- Shelf on the front of a bridge that carries the lower run of a cable chain.
- Datum: the bridge's middle and its front face, which has a T-slot for M5 running along it.
- The chain is 38 mm wide, centred 33 mm in front of the face, with its underside 25 mm above the slot's line.
- Its fixed end is 155 mm to the right, held by two M3 screws at 136.25 and 148.75 mm. With the carriage at the far left, the lower run reaches 298 mm to the left.
- A carriage passes 67 mm in front of the face. Sensors and their leads stand below, at least 12 mm in front of the face and up to 2 mm above the slot's line.
- Load: chain and cables, under 1 kg. The operator's hand can reach the front edge.
- 10 a year.

A long light shelf fixed along one edge is an angle: 2 mm 5052 sheet, laser-cut, bent once and anodised.

The shelf runs from 300 mm left to 160 mm right, so the chain's lower run lies on it even at the far end of travel. It is 56 mm deep. The chain's front edge is at 52 mm, and 11 mm remain to the carriage.

The other leg hangs down 33 mm against the bridge, which puts its three M5 holes on the slot's line, 25 mm below the chain. Turned up instead, it would miss the slot. It also stiffens the shelf along its length.

Two 4.2 mm holes take M3 clinch nuts for the chain's end, since a 2 mm sheet holds too little thread. The free corners are rounded 3 mm. At 460 mm the tray is too long for our tumbler, so its edges are broken on the mill.

The model, in OpenSCAD:

```openscad
/* Chain tray, drawn upside down: z = 0 is the face that the chain lies on, and z runs down.
x runs right from the bridge's middle, y forward from its front face; the slot's line is at z = 25. */

$fn = 96;
eps = 0.01;

CELL = 40;
CASTOR_H = 68;
CASTOR_PLATE_T = 12;
FRAME_BOTTOM = CASTOR_H + CASTOR_PLATE_T;
FRAME_TOP = FRAME_BOTTOM + CELL;
BAY = 150;
OPENING = 370;
LOW_BEAM = FRAME_TOP + OPENING;
LOW_BAY = LOW_BEAM + 2 * CELL;
MID_BEAM = LOW_BAY + BAY;
MID_Z = MID_BEAM + 1.5 * CELL;
SHEET_T = 2;
BEND_R = 2;
CORNER_R = 3;
TRAY_TOP = 845;
TRAY_W = 56;
TRAY_ENDS = [-300, 160];
TRAY_FLANGE = 33;
TRAY_BOLTS = [-270, -70, 130];
X_CHAIN_Y = -33;
X_CHAIN_FIXED = 155;
X_CHAIN_PITCH = 25;
X_CHAIN_BOLTS = [X_CHAIN_PITCH / 4, 3 * X_CHAIN_PITCH / 4];
CLEAR_5 = 5.5;
CLINCH_3 = 4.2;  // shank

zone = BEND_R + SHEET_T;

function grid(xs, ys) = [for (x = xs, y = ys) [x, y]];

function arc(r, from, to, steps = 24) =
    [for (i = [0 : steps])
        let (angle = from + (to - from) * i / steps)
        [zone + r * cos(angle), zone + r * sin(angle)]];

// The flat of an angle on one side of its bend, with its free corners rounded.
module leg(ends, width, d, holes) {
    linear_extrude(SHEET_T)
        difference() {
            hull() {
                translate([ends[0], zone])
                    square([ends[1] - ends[0], 1]);
                for (x = [ends[0] + CORNER_R, ends[1] - CORNER_R])
                    translate([x, width - CORNER_R])
                        circle(CORNER_R);
            }
            for (p = holes)
                translate(p)
                    circle(d = d);
        }
}

// One bend along x, running on into both legs by eps.
module bend(ends) {
    translate([ends[0], 0, 0])
        rotate([90, 0, 90])
            linear_extrude(ends[1] - ends[0])
                polygon(concat(
                    [[zone + eps, 0]],
                    arc(zone, 270, 180),
                    [[0, zone + eps], [SHEET_T, zone + eps]],
                    arc(BEND_R, 180, 270),
                    [[zone + eps, SHEET_T]]
                ));
}

// The outer faces are z = 0 (the base, along +y) and y = 0 (the flange, along +z).
union() {
    leg(TRAY_ENDS, TRAY_W, CLINCH_3,
        grid([for (u = X_CHAIN_BOLTS) X_CHAIN_FIXED - u], [-X_CHAIN_Y]));
    translate([0, SHEET_T, 0])
        rotate([90, 0, 0])
            leg(TRAY_ENDS, TRAY_FLANGE, CLEAR_5,
                grid(TRAY_BOLTS, [TRAY_TOP - MID_Z - CELL]));
    bend(TRAY_ENDS);
}
```
